Harness clamp and service cover in one: this part closes a window in the back of a robot's hollow upper arm, and eleven cables and hoses are held to its inner side.

All sizes are from the window's centre.
- Window: 84 mm across the arm, 100 mm along it.
- A rebate 2 mm deep round it, 96 × 112 mm outside, holds a 3 mm foam gasket, to be pressed flush.
- Four M4 threads in the arm, 88 mm apart across and 116 mm along.
- The clamp's feet are 2 mm thick. Two M4 × 8 screws, 64 mm apart across the arm, hold them from inside.
- The harness tugs and twists as the neighbouring joints turn.
- Coolant outside, IP56.
- 300 a year are needed.

Because the clamp hangs on the lid, the harness can be clamped on the bench side of the window and pushed in with it. That sets the thickness: an M4 × 8 screw passes a 2 mm foot and has 6 mm left, so a 6 mm lid gives it thread over its full remaining length, and it ends flush outside. Thread locker seals the two tapped holes.

The lid is 108 × 136 mm with 14 mm corners. Its four 4.5 mm holes lie 10 mm from the edges and outside the gasket, so only the clamp's threads pierce the sealed area. It bears directly on the arm, and the rebate fixes the foam's squeeze at a third.

5052-H32 sheet is light on a moving arm and takes threads well enough for a cable clamp. The blank is laser cut, tapped and painted.

The part in CadQuery (millimetres):

```python
"""Arm lid. x runs across the arm and y along it, from the shoulder axis: the window's centre lies at (18, 390).
The outer face lies on z = 0, and the clamp's side on z = 6."""

import cadquery as cq

M4_CLEAR = 4.5  # ISO 273 hole
WINDOW_AT, WINDOW_LID_T = (18, 390), 6
WINDOW_LID = (2 * 54, 2 * 68)
WINDOW_LID_R = 14
WINDOW_SCREWS = (88, 116)
SADDLE_PITCH = 64
SADDLE_SCREW = 4

result = (
    cq.Workplane("XY", origin=(*WINDOW_AT, 0))
    .rect(*WINDOW_LID)
    .extrude(WINDOW_LID_T)
    .edges("|Z")
    .fillet(WINDOW_LID_R)
    .faces(">Z")
    .workplane(origin=(*WINDOW_AT, 0))
    .rarray(*WINDOW_SCREWS, 2, 2)
    .hole(M4_CLEAR)
    .faces(">Z")
    .workplane(origin=(*WINDOW_AT, 0))
    .pushPoints([(SADDLE_PITCH / 2, 0), (-SADDLE_PITCH / 2, 0)])
    .hole(SADDLE_SCREW)
)
```
